A robot's ears light up, and this part is the dark surround that holds each light together. Measure outward from the upright metal plate it mounts on. The plate is 50 mm wide, with a 30 mm cable hole on the ear's axis and two M3 threads 63 mm apart, above and below it.

Inside goes a round LED board, 72 mm across and 1.6 mm thick, with holes at the same 63 mm and its plugs on the back near the centre. In front goes an opal lens, 75.9 mm across and 12 mm thick, bedded in clear silicone, whose face should end 23 mm out. Keep the LEDs a few millimetres back from it, so they don't show as dots.

The head's shell has a 100.4 mm round opening, and its surface is domed. It would lie 16 mm out on the ear's axis, but round the opening's edge it lies about 14.5 mm out at the front, 10.7 mm at the rear and 7.4 mm at the top and bottom. Your part should fill that opening neatly. It carries no load beyond its own lamp. 300 a year.

Every feature but two screw holes is round about one axis, so the ring is turned from grey ABS rod and drilled. The colour goes right through, and it needs no paint.

It is 100 mm across, which leaves 0.2 mm in the shell's opening, and 17 mm high, so it stands proud of the domed shell all round, by about 2.5 mm at the front and 9.6 mm at the top and bottom. A bevel, 3 mm wide and 2 mm high, breaks the outer edge.

From the front, a 76 mm pocket takes the lens 6 mm deep and ends on a 1.5 mm ledge, which puts the lens's face 23 mm out. Behind it a 73 mm well holds the board on a 4 mm floor. That leaves 5.4 mm between board and lens for the light to spread, and room for the screw heads.

A 54 mm hole in the floor clears the plugs. Two 3.4 mm holes, 63 mm apart, let the same M3 screws clamp board and ring to the plate.

The model, in build123d:

```python
"""Ear ring."""

from build123d import *

CLEAR = {3: 3.4, 4: 4.5, 5: 5.5, 6: 6.6}  # clearance holes
SIDES = (1, -1)  # left, right
EAR_D = 100
EAR_IN = 112
EAR_OUT = 129
EAR_FLOOR = 4
EAR_HOLE_D = 54
EAR_LENS_D = 76
EAR_LENS_SEAT = 6
LED_HOLES = 63


def turned(profile):
    """The half section of a round piece, from (radius, z) points."""
    with BuildSketch(Plane.XZ) as section:
        Polygon(*profile, align=None)
    return section.sketch


LED_BOLTS = [(0, side * LED_HOLES / 2) for side in SIDES]
EAR_H = EAR_OUT - EAR_IN
EAR_PROFILE = [(EAR_D / 2 - 3, EAR_H), (EAR_D / 2, EAR_H - 2), (EAR_D / 2, 0)]
EAR_BORE = [(EAR_LENS_D / 2, EAR_H), (EAR_LENS_D / 2, EAR_H - EAR_LENS_SEAT), (EAR_LENS_D / 2 - 1.5, EAR_H - EAR_LENS_SEAT), (EAR_LENS_D / 2 - 1.5, EAR_FLOOR), (EAR_HOLE_D / 2, EAR_FLOOR), (EAR_HOLE_D / 2, 0)]

with BuildPart() as ring:
    revolve(turned(EAR_PROFILE + EAR_BORE[::-1]), Axis.Z)
    with Locations(*LED_BOLTS):
        Hole(CLEAR[3] / 2)

result = ring.part
```
